Design the fixed half of the hinge for a brooch pin, which stands on the back of the brooch frame in a seat 0.15 mm deep, which measures 2.75 mm along the pin and 3.05 mm across it. The hinge axis is 1.6 mm above the frame; on it a 0.8 mm rivet carries the pin's head, 1.7 mm thick and 1.2 mm in radius round the axis, whose flat heel lies 1.2 mm below the axis from 0 to 1.5 mm towards the point and must come to rest there when the pin shuts, while the back of the head swings down to the frame behind the axis as the pin opens past 90 degrees. Fastening the pin pushes its point sideways with up to 4.5 N at 19.4 mm from the axis, and 300 are needed each year.

Two ears with a floor between them give the head its bearing and its stop in one piece. I mill it from nickel silver bar with the hinge axis upright, so both rivet holes are drilled in line, and slit it off.

The gap is 1.8 mm, which leaves the head 0.1 mm. The ears are 0.6 mm thick and 1.2 mm in radius. The sideways push makes 4.5 x 19.4 = 87 N·mm; over ears 2.4 mm apart that is 36 N on each hole, or 36 / (0.6 x 0.8) = 75 MPa.

The floor's top is 1.2 mm below the axis, where the heel lands. It is only 1 mm long, from 0.5 to 1.5 mm in front of the axis. Behind it the gap is open right down, because the back of the head needs that space when the pin opens. The base is 2.7 by 3.0 mm, and its lowest 0.15 mm stands in the seat.

CAD program (OpenSCAD, mm):

```openscad
// Joint. Z is the hinge axis; the pin's point lies towards -X, and the back of the frame is at Y = -1.6.

$fn = 96;

SINK = 0.15;
RIVET_H = 1.6;
EAR_R = 1.2;
EAR_T = 0.6;
JOINT_GAP = 1.8;
JOINT_FRONT = 1.5;
FLOOR_W = 1;
RIVET_D = 0.8;

ARC_STEPS = 48;
eps = 0.01;

function ear(angle) = EAR_R * [cos(angle), sin(angle)];

module joint() {
    linear_extrude(JOINT_GAP + 2 * EAR_T, center = true)
        difference() {
            polygon(concat(
                [for (i = [0 : ARC_STEPS]) ear(170 * i / ARC_STEPS)],
                [
                    [-JOINT_FRONT, -RIVET_H - SINK],
                    [EAR_R, -RIVET_H - SINK]
                ]
            ));
            circle(d = RIVET_D);
        }
}

// the gap leaves a floor under the heel of the pin head
module floor() {
    translate([-FLOOR_W - JOINT_FRONT, -EAR_R - RIVET_H, -JOINT_GAP / 2 - eps])
        cube([2 * FLOOR_W, RIVET_H, JOINT_GAP + 2 * eps]);
}

module gap() {
    difference() {
        cube([4 * EAR_R, 4 * EAR_R, JOINT_GAP], center = true);
        floor();
    }
}

difference() {
    joint();
    gap();
}
```
